Four uprights hold the top plate of a robot's tower over its floor plate. They also carry the electronics panel, a cable chain's bracket and a stay for the rear door.

The plates are 655 mm apart, face to face. Each has a 5.5 hole on every upright's axis; the axes stand 176 apart across and 198 along the robot. The attached parts have M4 threads and are screwed on crosswise, at 70, 320 and 570 above the floor plate. The panel fits between the front pair, in a gap of 156.

When someone leans on the raised mast, each upright gets about 55 N sideways at its top. The tower is dry and closed. We need 600 a year, and would like one part for all four places.

Between plates 655 apart, with axes at 176 and a gap of 156, the upright is 20 wide. I use standard 20 x 20 T-slot profile in 6063-T6. Its core hole of 4.2 is already right for M5, so each end only needs a thread, 14 deep, for the screw through the plate. Solid bar would have to be drilled first and weigh about twice as much.

Held at both ends, a post bends with 55 × 655 / 2 = 18 N m. The profile's section modulus is about 0.8 cm³, so the stress is some 23 MPa, which is low.

Three cross holes of 4.5 go right through at 70, 320 and 570. All four posts get the same holes, whether each is used or not, so there is one part to saw, drill and store.

CAD program (CadQuery, mm):

```python
"""Tower post."""

import cadquery as cq

PLATE_6 = 6.35
PITCH = {2.5: 0.45, 3: 0.5, 4: 0.7, 5: 0.8, 6: 1, 8: 1.25}
CLEAR = {2.5: 2.9, 3: 3.4, 4: 4.5, 5: 5.5, 6: 6.6}
SHELL_TOP = 433
SHELL_WALL = 3
TOP_Z = SHELL_TOP - SHELL_WALL - PLATE_6
TOP_TOP = TOP_Z + PLATE_6
POST = 20
HEAD_PLATE_Z, POST_HOLE_Z = 1085, (500, 750, 1000)


def core_of(d):
    return round(d - PITCH[d], 1)


def post_profile(length):
    """20 x 20 T-slot profile with a core hole for M5."""
    profile = (
        cq.Workplane("XY")
        .rect(POST, POST)
        .extrude(length)
        .edges("|Z")
        .fillet(1.5)
    )
    slot = (
        cq.Workplane("XY")
        .polyline([(4, -2.5), (7, -5.5), (8.2, -5.5), (8.2, -2.6), (11, -2.6), (11, 2.6), (8.2, 2.6), (8.2, 5.5), (7, 5.5), (4, 2.5)])
        .close()
        .extrude(length)
    )
    for angle in (0, 90, 180, 270):
        profile = profile.cut(slot.rotate((0, 0, 0), (0, 0, 1), angle))
    core = cq.Workplane("XY").circle(core_of(5) / 2).extrude(length)
    return profile.cut(core)


POST_L = HEAD_PLATE_Z - TOP_TOP

end_holes = (
    cq.Workplane("XY")
    .circle(2.5)
    .extrude(14)
    .union(cq.Workplane("XY").workplane(offset=POST_L).circle(2.5).extrude(-14))
)
side_holes = (
    cq.Workplane("YZ")
    .pushPoints([(0, z - TOP_TOP) for z in POST_HOLE_Z])
    .circle(CLEAR[4] / 2)
    .extrude(POST, both=True)
)

post = post_profile(POST_L).cut(end_holes).cut(side_holes)

result = post
```
